- Turns with a tap's lever to set temperature, and carries the pin on which the lever's stem tilts to set flow.
- Datum: underside z = 0, turning axis; stem's front +x; mm.
- Housing: roof underside z = 3.2, neck bore from there to z = 15.1, narrowing from Ø21.1 to Ø20.85, Ø31.2 bore below. Two stops, 50° wide, centred on ±y, inner radius 12.8, z = 0.4 to 3.2.
- Turn: 100° in all.
- Stem: 9 wide, on a Ø4 × 18 pin along y at z = 10.1; tilts back 25° from upright. Shut, its front pad is at x = 5.1, 5 to 8.5 above the pin; its heel is at x = −5.0, 3 to 6 below.
- Lever boss: 14 square, underside 10 above the pin; tilts with the stem.
- Below: a block 13 × 13.5 × 2.2, corners R1.5, slides 2.06 each way along x.
- Loads: 9 N·m of tilt against the shut stop, and as much against the open one; 9 N·m of twist.
- Greased, dry, warm; 50,000 a year.

The holder is a bearing, a guide and two pairs of stops in one piece, so it is moulded, in glass-filled PBT.

A Ø25 flange runs under the housing's roof. Two lugs, 30° wide, meet the 50° stops and leave 100° of turn. At 9 N·m each lug takes about 320 N.

The stem's slot is 9.1 mm wide. Its front wall stops the pad, and its lower back wall stops the heel. With both in contact, 11 mm apart, 9 N·m puts about 800 N on each, or 25 to 30 MPa. Above the pin the back wall slants 25° and becomes the open stop. It meets the stem about 5 mm from the pin, so 9 N·m puts about 1,800 N on the wall and on the pin: some 35 MPa on the wall and 50 MPa in the pin's holes, which the PBT bears. The slot widens both ways from the pin's height, where the mould halves meet.

The front rises to 19.1 mm to back the pad. The rear stays at 15.1 mm, so the lever's boss can tilt.

The guide below is 18.3 mm long and gives the block 0.6 mm of overrun at each end, so the stem's stops take the load and not its toe. The neck keeps the pin from sliding out.

The model, in CadQuery:

```python
"""Stem holder."""

from math import cos, radians, sin, sqrt, tan
import cadquery as cq

DRAFT = 0.6
LEAN = tan(radians(DRAFT))
FLOOR_Z = 87
LIFT = 25
SNUG = 0.1
CLOSE = 0.05
NECK_TOP = 126
FOOT_H = 7.5
PLATE_T = 4.5
LOOP_SINK = 2
LOOP_FITTED = 2.4
DISC_T = 4
CARRIER_T = 3.5
BLOCK_L = 13
BLOCK_W = 13.5
BLOCK_H = 2.2
BLOCK_R = 1.5
FLANGE_D = 25
FLANGE_T = 3.2
HOLDER_D = 21
HOLDER_FLATS = 18
LUG_R = 15.2
LUG_ANGLE = 30
HOLDER_TOP = 130
RAMP_L = 7.5
PIVOT_Z = 121
PIN_D = 4
STEM_W = 9
TOE_ARM = 9.5
STOP_PAD = 0.5
SLOT_FRONT, SLOT_BACK = STEM_W / 2 + STOP_PAD, -STEM_W / 2 / cos(radians(LIFT))
PIN_HOLE = PIN_D + CLOSE
OVERRUN = 0.6
SEAT_Z = FLOOR_Z + FOOT_H + PLATE_T
FIXED_Z = SEAT_Z - LOOP_SINK + LOOP_FITTED
CARRIER_Z = FIXED_Z + 2 * DISC_T
HOLDER_Z = CARRIER_Z + CARRIER_T
TOE_X = -TOE_ARM * sin(radians(LIFT / 2))
STROKE = -2 * TOE_X

pivot, low, top, width = PIVOT_Z - HOLDER_Z, NECK_TOP - HOLDER_Z, HOLDER_TOP - HOLDER_Z, STEM_W + SNUG
front, back = SLOT_FRONT, SLOT_BACK

lug_in = FLANGE_D / 2 - 1
lug_cos, lug_sin = cos(radians(LUG_ANGLE / 2)), sin(radians(LUG_ANGLE / 2))
lugs = (
    cq.Workplane("XY")
    .moveTo(lug_in * lug_cos, -lug_in * lug_sin)
    .lineTo(LUG_R * lug_cos, -LUG_R * lug_sin)
    .threePointArc((LUG_R, 0), (LUG_R * lug_cos, LUG_R * lug_sin))
    .lineTo(lug_in * lug_cos, lug_in * lug_sin)
    .close()
    .extrude(FLANGE_T)
    .mirror("YZ", union=True)
)

flat_x, flat_y = sqrt(HOLDER_D**2 - HOLDER_FLATS**2) / 2, HOLDER_FLATS / 2
body = (
    cq.Workplane("XY", origin=(0, 0, FLANGE_T))
    .moveTo(-flat_x, -flat_y)
    .lineTo(flat_x, -flat_y)
    .threePointArc((HOLDER_D / 2, 0), (flat_x, flat_y))
    .lineTo(-flat_x, flat_y)
    .threePointArc((-HOLDER_D / 2, 0), (-flat_x, -flat_y))
    .close()
    .extrude(top - FLANGE_T, taper=DRAFT)
)

# the back is low, so that the lever can lift; the cheeks rise to tie in the front, the stop against a hand that leans on the lever
ramp = (
    cq.Workplane("XZ")
    .polyline([(-HOLDER_D, low), (-RAMP_L, low), (RAMP_L, 2 * top - low), (-HOLDER_D, 2 * top - low)])
    .close()
    .extrude(HOLDER_D, both=True)
    .edges("|Y")
    .edges(cq.selectors.NearestToPointSelector((-RAMP_L, 0, low)))
    .fillet(3)
)

# guide for the carrier's block, longer than its stroke so that the toe never takes the stops' load
guide = (
    cq.Workplane("XY")
    .box(BLOCK_L + STROKE + 2 * OVERRUN, BLOCK_W + SNUG, BLOCK_H + SNUG, centered=(True, True, False))
    .edges("|Z")
    .fillet(BLOCK_R)
)

holder = cq.Workplane("XY").circle(FLANGE_D / 2).extrude(FLANGE_T).union(lugs).union(body).cut(ramp).cut(guide)

for z, rear in (0, back - LEAN * pivot), (top, back - (top - pivot) * tan(radians(LIFT))):  # slot: it stops the stem above and below the pin when shut, and on its slanted back when open
    grow = LEAN * abs(z - pivot)
    slot = (
        cq.Workplane("XY", origin=(0, 0, pivot))
        .moveTo((front + back) / 2, 0)
        .rect(front - back, width)
        .workplane(offset=z - pivot)
        .moveTo((front + grow + rear) / 2, 0)
        .rect(front + grow - rear, width + 2 * grow)
        .loft()
    )
    holder = holder.cut(slot)

pin = cq.Workplane("XZ", origin=(0, 0, pivot)).circle(PIN_HOLE / 2).extrude(HOLDER_D / 2, both=True)

result = holder.cut(pin)
```
